A servo rotor needs metal at both ends of its magnets that we can drill away to balance it: up to 30 g mm at each end. The same part should back up the magnets' ends.

Take the shaft axis and the magnets' end face as datum. The steel shaft is 36 mm across at both places. The magnets reach a radius of 35.6 mm, with alternate poles round the rim, and the stator's bore has a radius of 37 mm. At the front a fixed bearing hub ends 4.5 mm from the magnets; keep 0.8 mm clear of it. At the rear the shaft's 39 mm shoulder will be placed to suit your thickness.

Both parts are pushed on from the front and must stay tight at 150 °C and 1,500 rpm. Order quantity is 20,000 a year.

A steel ring would carry flux from one magnet's end to the next, so this one is aluminium 6061-T6. It is turned from tube and parted off, which wastes little metal in the bore.

It is 3.5 mm thick, which leaves 1 mm to the fixed hub. At 70 mm across it covers nearly all of the magnets' ends and stays 2 mm clear of the stator.

An 8 mm hole sunk 3 mm deep with a flat-ended cutter removes 0.41 g. At a 30 mm radius that is 12 g mm, so three neighbouring holes correct the 30 g mm. The flat end leaves 0.5 mm of ring under the hole; an ordinary drill's point is 2.4 mm long and would break through into the magnets.

The bore is 35.92 mm, 0.08 mm tight. Aluminium outgrows the steel shaft by 0.0004 mm/K at this size, so the press fit holds to about 200 °C. The 0.5 mm chamfer on one face leads the ring onto its seat.

The part in FreeCAD (millimetres):

```python
"""Balance ring. z runs rearward: the magnets' end face is at z = 0 for the rear ring and at z = 3.5 for the front one."""

import FreeCAD as App
import Part
from FreeCAD import Vector

CORE_SEAT = 36
BALANCE_TIGHT = 0.08
BALANCE_D = 70
BALANCE_T = 3.5
BALANCE_BORE = CORE_SEAT - BALANCE_TIGHT


def make_sleeve(bore, d, length):
    return Part.makeCylinder(d / 2, length).cut(Part.makeCylinder(bore / 2, length))


ring = make_sleeve(BALANCE_BORE, BALANCE_D, BALANCE_T)
ring = ring.makeChamfer(0.5, [e for e in ring.Edges if abs(e.CenterOfMass.z - BALANCE_T) < 0.01])

result = ring
Part.show(result)
```
